- Function: joins a drone's leg to the skid it stands on, so that either tube can be changed after a bad landing.
- Datum: the point where both tubes' axes meet.
- Skid: carbon tube, 20 mm outside, level, running straight through.
- Leg: carbon tube, 16 mm outside, 13 mm inside, square to the skid. It leans 20° from upright and ends at this joint.
- The ground is 20 mm below the datum.
- The skid must neither turn nor slide; the leg must not pull out when the drone is lifted.
- Worst landing: 441 N straight up.
- Wet grass, mud and grit.
- All four corners should use one part: 8,000 a year.

Along the leg the landing gives 441 × cos 20° = 414 N. The tubes are thin carbon, so they are clamped all round and not drilled. A split tee does that, and at 8,000 a year it is injection moulded in PA6-GF30.

The skid's bore is 36 mm long with a 2.2 mm wall; the leg's branch has 1.8 mm and takes 19.5 mm of tube. One slit in the plane of both axes lets three M3 screws close the part on both tubes. Two sit either side of the leg near the branch's mouth, the third between the tubes.

The third screw passes a web 8 mm wide, and the leg's end stands on it: 414 N on about 25 mm² is 17 MPa. So a hard landing doesn't rest on the clamp's friction alone. The web is thin beside the screw's seats, and is still to be tested.

The tee is symmetrical and takes inserts from either side, so it fits every corner. It reaches 12.2 mm below the skid's axis, clear of the ground.

The model, in CadQuery:

```python
"""Skid tee. The origin is where both tubes' axes meet; the skid lies along Z, and the leg leaves along +X."""

from math import radians, tan
import cadquery as cq

DRAFT, FINE_DRAFT = 1, 0.6
LEAD_IN = 0.5
INSERT_D = 4
BOSS_D = 8
SKID_D = 20
LEG_D = 16
TEE_WALL, BRANCH_WALL, TEE_L, TEE_REACH, TEE_SEAT, TEE_SCREW, TEE_BLEND = 2.2, 1.8, 36, 39, 9.5, 5, 3
EAR_HALF, EAR_OFF, EAR_BACK, EAR_BLEND, SLIT = 7, 12.5, 4.5, 5.5, 1.4
PINCH_SEAT_D = 7.4


def slope(degrees):
    return tan(radians(degrees))


def both_sides(half):
    """A closed outline from its half at +X."""
    return [*half, *[(-x, y) for x, y in reversed(half)]]


def tee_screws(main_d):
    ear = TEE_REACH - EAR_BACK
    return [(ear, EAR_OFF), (ear, -EAR_OFF), (main_d / 2 + TEE_SCREW, 0)]


def tee_hollow(main_d):
    """The tube's seat and two pockets beside the middle screw."""
    seat = main_d / 2 + TEE_SEAT
    root = BOSS_D / 2 + seat * slope(DRAFT)
    rib = (
        cq.Workplane("XZ")
        .polyline([(0, -root), (seat, -BOSS_D / 2), (seat, BOSS_D / 2), (0, root)])
        .close()
        .extrude(LEG_D, both=True)
    )
    return cq.Workplane("YZ").circle(LEG_D / 2).extrude(TEE_REACH).cut(rib)


def tee_slit():
    flare = TEE_L * slope(FINE_DRAFT)
    corners = both_sides([(SLIT / 2 + flare, -TEE_L), (SLIT / 2, 0), (SLIT / 2 + flare, TEE_L)])
    return cq.Workplane("YZ").polyline(corners).close().extrude(TEE_REACH)


def tee_ears():
    """Two screw ears and the web that blends them into the leg."""
    mid = TEE_REACH - EAR_BACK
    back, front = mid - BOSS_D / 2, mid + BOSS_D / 2
    root = back - EAR_BLEND - 0.5
    web = (LEG_D - 3) / 2
    tip = EAR_OFF + BOSS_D / 2
    return (
        cq.Workplane("XZ")
        .moveTo(root, -web)
        .lineTo(back - EAR_BLEND, -web)
        .tangentArcPoint((back, -web - EAR_BLEND), relative=False)
        .lineTo(back, -EAR_OFF)
        .threePointArc((mid, -tip), (front, -EAR_OFF))
        .lineTo(front, EAR_OFF)
        .threePointArc((mid, tip), (back, EAR_OFF))
        .lineTo(back, web + EAR_BLEND)
        .tangentArcPoint((back - EAR_BLEND, web), relative=False)
        .lineTo(root, web)
        .close()
        .extrude(EAR_HALF, both=True, taper=DRAFT)
    )


main_d = SKID_D

leg = cq.Workplane("YZ").circle(LEG_D / 2 + BRANCH_WALL).extrude(TEE_REACH)
part = (
    cq.Workplane("XY")
    .cylinder(TEE_L, main_d / 2 + TEE_WALL)
    .rotate((0, 0, 0), (0, 0, 1), 180)
    .union(leg)
    .edges("%BSPLINE")
    .fillet(TEE_BLEND)
    .union(tee_ears())
)

# The chamfers at both ends of a tee's main bore.
part = (
    part.cut(cq.Workplane("XY").cylinder(TEE_L, main_d / 2))
    .faces("<Z or >Z")
    .edges(cq.selectors.RadiusNthSelector(0))
    .chamfer(LEAD_IN)
)

part = (
    part.cut(tee_hollow(main_d))
    .faces(">X")
    .edges(cq.selectors.RadiusNthSelector(0))
    .chamfer(LEAD_IN)
    .cut(tee_slit())
)

# Across a slit at y = 0; either side takes the insert, so one moulding serves left and right.
pinch_holes = (
    cq.Workplane("XZ")
    .pushPoints(tee_screws(main_d))
    .circle(INSERT_D / 2)
    .extrude(2 * EAR_HALF, both=True)
)
part = part.cut(pinch_holes)

screw_x, screw_z = tee_screws(main_d)[2]
for way in (1, -1):
    seat = cq.Solid.makeCone(
        PINCH_SEAT_D / 2,
        PINCH_SEAT_D / 2 + EAR_HALF * slope(DRAFT),
        EAR_HALF,
        cq.Vector(screw_x, way * EAR_HALF, screw_z),
        cq.Vector(0, way, 0),
    )
    part = part.cut(cq.Workplane(obj=seat))

result = part
```
